The laser scanner on a rover's mast has a supply lead, 2.5 mm thick, that comes longer than it need be. Give the spare length, up to 100 mm, a tidy home on the mast's top bar.

The bar is a 20 x 20 slotted section. On the middle of its side face is a slot 5 mm wide, with a lip 1.8 mm thick and an M4 nut behind it. The fixing must not catch passing leads. Nothing else limits the space within 20 mm of the screw, or 15 mm out from the bar. The lead should not be bent tighter than a 9 mm radius. There is no load beyond the lead's own weight. One piece is needed a year.

A small spool does this, with a cable tie: wind the lead on and tie it. The core is 19 mm across, which keeps the bend at 9.5 mm radius. The groove is 6 mm wide and takes two turns side by side, π x 21.5 x 2 = 135 mm of lead. Cheeks 2.5 mm thick and 26 mm across stand 1 mm proud of it. The spool alone has nothing to grip the lead, which would spring open and slip over the cheeks. So a 2.5 x 160 mm cable tie goes round both turns in the groove, drawn just snug and cut short, with its head on the side away from passing leads.

For a single piece I print it in PA12 powder, which supports the upper cheek over the groove while it builds.

An M4 x 8 screw holds it to the bar. Its head sinks into a 7.5 mm counterbore and bears on 3 mm of plastic, which leaves 3.2 mm of screw beyond the slot's lip for the nut. The outer rim is rounded by 1.2 mm so that leads slide past. Six 3 mm holes ring the screw.

The part in CadQuery (millimetres):

```python
"""Cable reel."""

import cadquery as cq

CLEAR = {1.6: 1.8, 2: 2.4, 2.5: 2.9, 3: 3.4, 4: 4.5, 5: 5.5}  # ISO 273 clearance holes
M4_SINK_D = 7.5
M4_SEAT = 3
REEL_D = 26
REEL_W = 11
REEL_CHEEK = 2.5
REEL_CORE = 19
REEL_HOLE = 3
REEL_HOLE_R = 6.7


def annulus(outside, inside, z=0):
    return cq.Workplane("XY", origin=(0, 0, z)).circle(outside / 2).circle(inside / 2)


reel = (
    cq.Workplane("XY")
    .circle(REEL_D / 2)
    .extrude(REEL_W)
    .cut(annulus(REEL_D, REEL_CORE, REEL_CHEEK).extrude(REEL_W - 2 * REEL_CHEEK))  # two turns of lead, and a 2.5 mm cable tie round them
    .faces(">Z")
    .edges()
    .fillet(1.2)
)
reel = (
    reel.faces(">Z")
    .workplane(origin=(0, 0, REEL_W))
    .cboreHole(CLEAR[4], M4_SINK_D, REEL_W - M4_SEAT)
    .faces(">Z")
    .workplane(origin=(0, 0, REEL_W))
    .polarArray(REEL_HOLE_R, 0, 360, 6)
    .hole(REEL_HOLE)
)

result = reel
```
